- Job: form one side of a vacuum valve's flat welded case and guide the carriage that runs up and down in it. The same part must serve left and right.
- Datum: the case's centreline and mid-plane. The case is 140 mm wide, 27 mm deep and 282 mm high.
- Two 3 mm walls, 21 mm apart inside, end 64 mm from the centreline. A bottom bar, 132 × 21 × 3 mm, fits between the sides.
- Carriage wheels, 9.4 mm across, roll on the back wall and reach out to 63.6 mm. They need a track in front with 0.3 mm of play.
- Guide rollers reach out to 58.75 mm, from 4.3 mm in front of the mid-plane to 1.7 mm behind it. Allow 0.25 mm.
- A roller may press sideways with 1.0 kN if the gate jams on leaving the open end.
- The carriage is lowered in from above.
- Vacuum inside, 200 °C bake, no trapped gas.
- 600 a year.

One piece has to close the case's side and guide both wheels and rollers, so the bar is milled from 304L with the rail in one with it.

Two 3 mm lips meet the wall edges, with a 1 mm bevel for the weld. Behind each lip a channel 4.5 mm wide leaves the seam's root open to the vacuum, so no gas is trapped.

The rail's side face stands 59 mm from the centreline, 0.25 mm from the rollers. Its back face is 0.8 mm behind the mid-plane, which leaves 9.7 mm for a 9.4 mm wheel. A jam at 1.0 kN may mark the rail under the roller.

Towards each end the rail tapers over 17.5 mm, in width and in height, to lead wheels and rollers in. The last 3.5 mm beyond it is cut down to the channel floor, which makes room for the 3 mm bottom bar. Both ends are alike, so the bar turned end for end fits the other side.

The model, in build123d:

```python
"""Edge bar. A channel whose lips butt on the walls. Its ends are alike, so that it serves left and right.

The bar lies on its outer face: z = 0 is 70 mm from the case's centreline, and z points inward.
x runs along the case's height from mid-height, y from the mid-plane to the back.
"""

from build123d import *

CASE_W = 140
CASE_H = 282
BAR_DEPTH = 27
WALL_W = 128
ROOM = 21
CASE_R = 2
SEAM_BEVEL = 1
ROOT_W, ROOT_DEPTH = 4.5, 2  # open room behind each seam, which is welded right through
RAIL_X, RAIL_Y, RAMP_TOE, RAMP_TOP, RAIL_TAPER = 59, 0.8, 3.5, 21, 3.5  # rails and their lead-ins
CUT = Mode.SUBTRACT


def block(x0, x1, y0, y1, z0, z1, mode=Mode.ADD):
    with Locations((x0, y0, z0)):
        Box(x1 - x0, y1 - y0, z1 - z0, align=Align.MIN, mode=mode)


def root_grooves():
    with BuildSketch(Plane.XY.offset((CASE_W - WALL_W) / 2 - ROOT_DEPTH)) as grooves, GridLocations(0, ROOM - ROOT_W, 1, 2):
        Rectangle(CASE_H + 10, ROOT_W)
    return grooves.sketch.faces()


end, lip, rail = CASE_H / 2, (CASE_W - WALL_W) / 2, CASE_W / 2 - RAIL_X
with BuildPart() as bar:
    block(-end, end, -BAR_DEPTH / 2, BAR_DEPTH / 2, 0, lip)
    fillet(bar.edges().filter_by(Axis.X).group_by(Axis.Z)[0], CASE_R)
    chamfer(bar.edges().filter_by(Axis.X).group_by(Axis.Z)[-1], SEAM_BEVEL)
    half = [(end, ROOT_W - ROOM / 2), (end, RAIL_Y - RAIL_TAPER), (end - RAMP_TOP, RAIL_Y)]
    with BuildSketch():
        Polygon(*half, *[(-x, y) for x, y in reversed(half)], align=None)
    extrude(amount=rail)
    extrude(root_grooves(), rail, mode=CUT)
    with BuildSketch(Plane.XZ):  # ramps that lead wheels and rollers in
        Polygon((end, lip - ROOT_DEPTH), (end, rail), (end - RAMP_TOP, rail), (end - RAMP_TOE, lip - ROOT_DEPTH), align=None)
        mirror(about=Plane.YZ)
    extrude(amount=ROOM / 2, both=True, mode=CUT)

result = bar.part
```
